A small robot arm stands on a slotted workshop table. This piece lies between its round foot and the table.

- Table: slots 30 mm apart, one on the arm's axis, with M6 slot nuts that need about 8 mm of screw below the table's face. Use no more than 230 mm square.
- Foot: 149 mm across, flat underneath. Four M8 bolts on a 132 mm circle, at 45° to the slots, stand 14 mm out of its underside. A hole and a slot for 8 mm dowels, 9 mm deep, lie on the same circle at 90° and 270°.
- Load: 250 N down, and a tilting moment of 150 N m in work or 260 N m for an instant in a collision.
- The foot must come off and return to the same place.
- People lean on it and wipe it down. Nothing may stand above its top except the foot and its dowels.
- 4,000 a year.

The foot's bolts decide the thickness. They reach 14 mm down, so I take 15 mm of 6061-T6 tooling plate, which is already flat and only needs milling.

The plate is 200 mm square. That leaves room outside the foot for twelve M6 screws at multiples of 30 mm from the axis, the outermost 180 mm apart. If only two outer screws resisted a collision, each would feel 260 / 0.18 / 2 = 720 N, which is little for an M6. Their counterbores are 7 mm deep, so the 6 mm heads lie below the surface and 8 mm of plate remains under them. An M6 × 16 then reaches 8 mm below the table's face, as the slot nuts need.

The four M8 threads and the two 8 mm dowel holes go right through. The dowels are pressed in here and stay when the foot is lifted off. Upper and lower edges and the counterbores' rims have a 0.4 mm chamfer, and the corners a 1 mm radius, for hands and cloths. The plate is anodised.

The model, in FreeCAD:

```python
"""Mounting plate."""

import math
import FreeCAD as App
import Part
from FreeCAD import Vector

EDGE = 0.4
CLEARANCE = {2: 2.4, 2.5: 2.9, 3: 3.4, 4: 4.5, 6: 6.6, 8: 8.5}
COUNTERBORE = {2: 4.2, 2.5: 4.9, 3: 6, 4: 7.5, 6: 11, 8: 14}
PLATE_W, PLATE_T = 200, 15
PLATE_CORNER = 1  # breaks the four upright edges
PLATE_HOLES = [(sx * x, sy * y) for x, y in ((90, 90), (60, 90), (60, 60)) for sx in (-1, 1) for sy in (-1, 1)]  # M6, table slots at 30 pitch
PLATE_SINK = 7
FOOT_BOLT_R = 66


def polar(r, angle):
    return r * math.cos(math.radians(angle)), r * math.sin(math.radians(angle))


def circle_of(r, count, start=0):
    return [polar(r, start + 360 * k / count) for k in range(count)]


def drilled(shape, spots, d, depth):
    return shape.cut([Part.makeCylinder(d / 2, depth, p - Vector(0, 0, depth)) for p in spots])


def sunk(shape, spots, d, sink, depth):
    shape = drilled(shape, spots, COUNTERBORE[d], sink)
    return drilled(shape, spots, CLEARANCE[d], depth)


def countersunk(shape, spots, d, lead):
    return shape.cut([Part.makeCone(d / 2 - lead, d / 2 + lead, 2 * lead, p - Vector(0, 0, 2 * lead)) for p in spots])


def from_above(spots, z):
    return [Vector(x, y, z) for x, y in spots]


FOOT_BOLTS, FOOT_DOWELS = circle_of(FOOT_BOLT_R, 4, 45), circle_of(FOOT_BOLT_R, 2, 90)

plate = Part.makeBox(PLATE_W, PLATE_W, PLATE_T, Vector(-PLATE_W / 2, -PLATE_W / 2, 0))
plate = plate.makeFillet(PLATE_CORNER, [e for e in plate.Edges if e.BoundBox.ZLength > PLATE_T / 2])
plate = plate.makeChamfer(EDGE, [e for e in plate.Edges if e.BoundBox.ZLength < PLATE_T / 2])

holes = from_above(PLATE_HOLES, PLATE_T)
plate = sunk(plate, holes, 6, PLATE_SINK, PLATE_T)
plate = countersunk(plate, holes, COUNTERBORE[6], EDGE)
plate = drilled(plate, from_above(FOOT_BOLTS + FOOT_DOWELS, PLATE_T), 8, PLATE_T)

result = plate
Part.show(result)
```
